Two servo motors stand on the rear face of a robot's arm housing, and each drives a short toothed belt inside. This part carries one motor and lets it shift to tension its belt. Datum: the motor's axis at mid-travel, u across, v away from the driven shaft.

- Motor: 11 kg, 130 square flange 12 thick, pilot 110, four M8 screws on 145.
- Housing: M8 threads at u = ±84, v = −8 and v = 50, under thick washers 23 across.
- The motor must shift 4 mm either way along v.
- The opening behind runs from u = −72 to 58 and out to v = 47.5. It must stay covered.
- A fixed bridge plate, 15 thick and on the same face of the housing, ends at v = −65.5.
- Belt pull: about 650 N at the peak.
- Dusty hall; 240 a year.

A flat plate with slots is all that is needed, and 15 mm of 6061 gives the motor's M8 screws 13 mm of thread. The outline is laser cut. Motor seat, threads and slots are then machined in one set-up, so that the motor stays square to its travel.

The plate measures 200 by 125 mm, with its middle 2 mm outward of the motor's axis. It ends at v = −60.5, 5 mm from the bridge plate. Travel changes this gap from 1 to 9 mm. A soft strip, 7 mm thick when free, fills it except in the last 2 mm of outward travel, where a thicker one is needed. At v = 64.5 the plate covers the opening by 13 mm even with the motor fully inward.

The motor's flange reaches further in than the plate, to v = −65, and fully inward it laps the bridge plate by 3.5 mm. Both plates are 15 mm thick, so over a plain edge there is no clearance, and a bridge plate that is slightly thicker stops the motor after 0.5 mm. The bridge plate lies between the two motors. Its designer is asked to have both of its edges beside them milled down to 14 mm from the outer face, over a width of 5 mm. The flange then passes 1 mm above them, and fully inward it ends 1.5 mm short of the step.

The pilot's 110 mm bore goes right through, which lets the pulley in with the motor. It leaves 5.5 mm of metal at the inner edge, and the threads beside it 5.2 mm. This strip is thin, but the screws hold it flat.

Four slots of 9 by 17 mm give the ±4 mm.

CAD program (CadQuery, mm):

```python
"""Rear slide. x is u and y is v; the motor stands on the face at z = 0, and the face at z = 15 lies on the housing."""

import cadquery as cq

CLEAR = {8: 9}
PILOT, BOLTS, M = 110, 145, 8
PLATE_T = 15
PLATE_R = 6
REAR_SLIDE, REAR_SLIDE_Z, BELT_SET = (200, 125), 2, 4  # the two motors stand on slotted plates, which shift so far either way to tension the short belts
REAR_SLOTS = [(y, z) for y in (-84, 84) for z in (-8, 50)]  # u and v from the motor's axis

slide = (
    cq.Workplane("XY")
    .box(*REAR_SLIDE, PLATE_T, centered=(True, True, False))
    .edges("|Z")
    .fillet(PLATE_R)
    .translate((0, REAR_SLIDE_Z, 0))
)

# The H7 seat of the pilot
slide = (
    slide.faces("<Z")
    .workplane(origin=(0, 0, 0))
    .hole(PILOT)
    .faces("<Z")
    .edges(cq.selectors.RadiusNthSelector(-1))
    .chamfer(0.5)
)

# The bolt circle; it starts half a step round
slide = (
    slide.faces("<Z")
    .workplane(origin=(0, 0, 0))
    .polarArray(BOLTS / 2, 45, 360, 4)
    .hole(M)
)

slide = (
    slide.faces(">Z")
    .workplane(origin=(0, 0, 0))
    .pushPoints(REAR_SLOTS)
    .slot2D(CLEAR[8] + 2 * BELT_SET, CLEAR[8], 90)
    .cutThruAll()
)

result = slide
```
